This plate closes the top of a quadcopter's frame and carries its flight controller. Positions are x right, y forward from the frame's centre, in mm.

- Four arm roots lie beneath, with M3 threads at (±55.5, ±37.1), (±37.1, ±55.5), (±27.2, ±39.2) and (±39.2, ±27.2). At full thrust the last two groups pull down with 50 N per screw.
- Four deck posts stand on the plate at (±37.1, ±55.5); their M3 studs pass through it into the arms' threads.
- M3 threads of a camera stay: (±20, 52), about 50 N each.
- A pod 42 wide stands against the right edge, its back at x = 46. Its M3 bolts are at (41, ±15).
- Upright battery-cradle tabs, 1.6 x 10, long side along y, at (±21.3, 8).
- Leads with plugs up to 9 x 4.5 pass near (-6, 44), (-34, 7) and (33, -6). A small plug, 4 x 4.5, passes at each (±40, ±40).
- The controller stands on soft pads at (±14, ±22).
- Radio aerials work close by; bare solder joints may touch the plate.
- 200 a year.

The plate ties four arms together, sits among aerials and may touch live joints. Glass-epoxy laminate suits all three: it is stiff, insulates and lets radio waves through, where carbon plate would conduct. It is drilled and routed from 1.6 mm sheet, so 200 a year need no tooling.

Twenty holes of 3.4 mm take the M3 screws and the deck posts' studs. The outline is about 128 mm across and reaches past the outer arm screws, then draws in between the arms. On the right it stops at x = 45.7, which leaves the pod 0.3 mm and keeps 3 mm of laminate outside the pod's bolt holes.

The cradle's slots are 2.2 x 12 mm: 0.3 mm of play on each face of a tab, 1 mm at each end. Three cable ways, 7 mm wide and 14 to 20 mm long, pass the larger plugs, and four 8 mm holes pass the small ones. The outline's corners have a 3.5 mm radius.

The part in CadQuery (millimetres):

```python
"""Top plate."""

import math
import cadquery as cq

PLATE_T = 1.6
M3_CLEAR = 3.4
PLAY = 0.3  # each side, where printed pieces fit
ARM_ANGLES = (45, -45, -135, 135)  # front right, rear right, rear left, front left
COLUMN_R = 65.5
COLUMN_Y = 13
TONGUE_R = 47
TONGUE_Y = 8.5
ROOT_WINDOW_R = 56.5
CORNER_R, CORNER_Y = 72, 19.5  # the plates' corners over each arm root
FRONT_SLOT, LEFT_SLOT, RIGHT_SLOT, THROTTLE_WAY_D = (-6, 44), (-34, 7), (33, -6), 8  # cable ways in the top plate
BATTERY = (40, 110, 36)
CRADLE_WALL = 1.6
CRADLE_PLAY = 0.5
CRADLE_TAB = 10
CRADLE_TAB_Y = 8
CRADLE_SLOT = (CRADLE_WALL + 2 * PLAY, CRADLE_TAB + 2)
STAY_SCREWS = [(-20, 52), (20, 52)]
POD_X = 46
POD_W = 42
POD_BOLTS = [(41, -15), (41, 15)]


def at_corners(r, y):
    """A pair of places on each arm, in the frame's x and y."""
    turns = [(math.cos(math.radians(a)), math.sin(math.radians(a))) for a in ARM_ANGLES]
    return [(r * c - s * y * n, r * n + s * y * c) for c, n in turns for s in (-1, 1)]


COLUMNS, TONGUES = at_corners(COLUMN_R, COLUMN_Y), at_corners(TONGUE_R, TONGUE_Y)
CORNER_A = at_corners(CORNER_R, CORNER_Y)[0][0]  # the far coordinate of a plate's corner
CRADLE_TABS = [(s * (BATTERY[0] / 2 + CRADLE_PLAY + CRADLE_WALL / 2), CRADLE_TAB_Y) for s in (-1, 1)]


def corner_points():
    """The eight corners over the arm roots, anticlockwise from the front right."""
    return sorted(at_corners(CORNER_R, CORNER_Y), key=lambda p: math.atan2(p[1], p[0]) % math.tau)


def top_plate_outline():
    corners, waist = corner_points(), CORNER_A - 7
    notch = POD_W / 2 + 0.5
    points = [
        *corners[:2], (24, waist), (-24, waist),
        *corners[2:4], (-waist + 6, 20), (-waist + 6, -20),
        *corners[4:6], (-24, -waist), (24, -waist),
        *corners[6:], (CORNER_A - 5, -notch - 4), (POD_X - 0.3, -notch - 4),
        (POD_X - 0.3, notch + 4), (CORNER_A - 5, notch + 4),
    ]
    return cq.Workplane("XY").polyline(points).close().extrude(PLATE_T).edges("|Z").fillet(3.5)


def top_plate_sheet():
    """The outline with its cable ways and the cradle's slots."""
    plate = top_plate_outline()
    for at, length, turn in ((FRONT_SLOT, 14, 0), (LEFT_SLOT, 20, 90), (RIGHT_SLOT, 18, 90)):
        plate = plate.cut(cq.Workplane("XY").pushPoints([at]).slot2D(length, 7, turn).extrude(PLATE_T))
    cradle_slots = cq.Workplane("XY").pushPoints(CRADLE_TABS).rect(*CRADLE_SLOT).extrude(PLATE_T).edges("|Z").fillet(0.8)
    return plate.cut(cradle_slots)


def make_top_plate():
    return (
        top_plate_sheet()
        .faces(">Z").workplane(origin=(0, 0, 0))
        .pushPoints(COLUMNS + TONGUES + POD_BOLTS + STAY_SCREWS)
        .hole(M3_CLEAR)
        .faces(">Z").workplane(origin=(0, 0, 0))
        .pushPoints(at_corners(ROOT_WINDOW_R, 0)[::2])
        .hole(THROTTLE_WAY_D)
    )


result = make_top_plate()
```
